A 6 mm steel shelf runs along the inside of a robot's steel side wall and carries a chain drive. It needs bracing from below near each end. Distances are from the corner between the wall and the shelf's underside.

- Load: up to 700 N downward, acting through the shelf 69 mm from the wall.
- The shelf reaches 54 mm from the wall at the loaded end and 59 mm at the other.
- A roller chain runs along the wall beneath the shelf, its middle 48 mm out. It takes 11 mm on either side, and its top edge is 13 mm down.
- At one end a sloping floor rises to 64 mm below the shelf.
- The inside of the tub is dry.
- Quantity: 800 a year, one shape for every position.

The brace must be deep at the wall, where the bending is greatest, and shallow over the chain. A flat laser-cut plate of 4 mm S235, welded to wall and shelf, gives both.

It runs 56 mm down the wall, 8 mm short of the sloping floor, and 50 mm out under the shelf. Over the chain it is at most 10.4 mm deep, which leaves more than 2 mm above the chain's highest line. Nearer the wall the edge drops steeply to a foot 10 mm wide.

At the elbow, 35 mm out, the plate is 11 mm deep. There 700 N acts 34 mm farther out, which makes 23.8 N m. The plate alone would see 23,800 / (4 x 11² / 6) = 295 MPa, above the steel's 235 MPa yield, so it depends on its weld to the shelf. Together with a strip of the shelf only 13 mm wide, it has a section modulus of 248 mm³ and sees 23,800 / 248 = 96 MPa. Farther out, where the plate is shallower, the 6 mm shelf carries most of the bending. A 5 mm radius in the elbow avoids a sharp notch.

The part in build123d (millimetres):

```python
"""Ledge web. Under each end of the ledge."""

from build123d import *

FRONT_T = 4
LEDGE_Z = 160
LEDGE_T = 6
LEDGE_UNDER = LEDGE_Z - LEDGE_T
WEB_FOOT_Z = 98
BRACE_TOP, BRACE_TIP, BRACE_ELBOW, BRACE_FOOT = 50, 6, (35, 11), 10  # the brace reaches over the chain


def outline(*corners):
    """A sketch through corners (x, y) or (x, y, radius)."""
    with BuildSketch() as sketch:
        Polygon(*[corner[:2] for corner in corners], align=None)
        for x, y, *radius in corners:
            if radius and radius[0]:
                fillet(sketch.vertices().sort_by_distance((x, y, 0))[0], radius[0])
    return sketch.sketch


foot_z = WEB_FOOT_Z
thickness = FRONT_T

foot, (reach, drop) = foot_z - LEDGE_UNDER, BRACE_ELBOW
with BuildPart() as piece:
    extrude(outline((0, foot), (0, 0), (-BRACE_TOP, 0), (-BRACE_TOP, -BRACE_TIP), (-reach, -drop, 5), (-BRACE_FOOT, foot)), thickness)

result = piece.part
```
